Behind a scrubbing robot, a wiping edge must gather the water that a suction channel in front of it lifts away. It bears against a curved block with a radius of 580 mm, 25 mm high, whose underside is 28 mm above the wiping edge, and a steel strap of the same height presses on it from behind. Six M5 screws pass through strap and block 12.5 mm below their top, at 17.2°, 26.7° and 44.6° on each side of the middle; the strap ends at 49.3°. Small castors set the squeegee so that the edge is pushed up 3 mm by the floor. The edge slides at 1 m/s on tile and concrete wet with detergent. A cleaner replaces it by hand. Output is 120 robots a year, one in each.

The edge must fold back evenly and follow joints in the floor, which calls for rubber. Natural rubber sheet 3 mm thick is laser cut to a plain strip and set to its curve on a form; spares can be cut from the same file without a mould.

The strip is 53 mm high. The upper 25 mm are clamped, and the lower 28 mm are free to bend when the floor pushes the edge up by 3 mm. Its inside radius is the block's 580 mm and it spans 98.6°, the same as the strap, which backs it to its very tips. Flat, that is about 1 m of rubber.

The lower edge has no notches, since this blade has to hold the water back for the suction. Six 5.5 mm holes clear the M5 screws, so a worn blade comes off once they are out.

The part in FreeCAD (millimetres):

```python
"""Rear blade."""

import math
import FreeCAD as App
import Part
from FreeCAD import Vector

SIDES = (-1, 1)  # left, right
PLATE = 5
BLADE_H = 53
BLADE_T = 3
CORE_T = 25
STRAP_T = 2
FRONT_BLADE, REAR_BLADE = (-355, 635, 43), (-261, 580, 49.3)  # centre x, inner radius, half angle
THUMB_SCREWS = (45, 40, 25)  # their lengths, from the middle outward


def sin(angle):
    return math.sin(math.radians(angle))


def cos(angle):
    return math.cos(math.radians(angle))


def curved(radius, thickness, arc, z0, z1):
    """A rolled strip about z, symmetric about x."""
    section = Part.Face(Part.makePolygon([
        Vector(radius, 0, z0),
        Vector(radius, 0, z1),
        Vector(radius + thickness, 0, z1),
        Vector(radius + thickness, 0, z0),
        Vector(radius, 0, z0),
    ]))
    section.rotate(Vector(0, 0, 0), Vector(0, 0, 1), -arc / 2)
    return section.revolve(Vector(0, 0, 0), Vector(0, 0, 1), arc)


THUMB_Z = BLADE_H - CORE_T / 2


def thumb_angle(length):
    """The angle at which a screw of that length, put in from behind the strap, ends 0.4 short of the front face of the 5 mm steel wall ahead of the block, into which it is threaded."""
    tip, apart = REAR_BLADE[1] + BLADE_T + STRAP_T - length, REAR_BLADE[0] - FRONT_BLADE[0]
    return math.degrees(math.acos(((FRONT_BLADE[1] - PLATE + 0.4) ** 2 - tip ** 2 - apart ** 2) / (2 * tip * apart)))


def thumb_holes(diameter):
    holes = []
    start = REAR_BLADE[1] + BLADE_T + STRAP_T - 60
    for length in THUMB_SCREWS:
        for s in SIDES:
            angle = s * thumb_angle(length)
            out = Vector(cos(angle), sin(angle), 0)
            holes.append(Part.makeCylinder(diameter / 2, 61, out * start + Vector(0, 0, THUMB_Z), out))
    return holes


blade = curved(REAR_BLADE[1], BLADE_T, 2 * REAR_BLADE[2], 0, BLADE_H)
for hole in thumb_holes(5.5):
    blade = blade.cut(hole)

result = blade
Part.show(result)
```
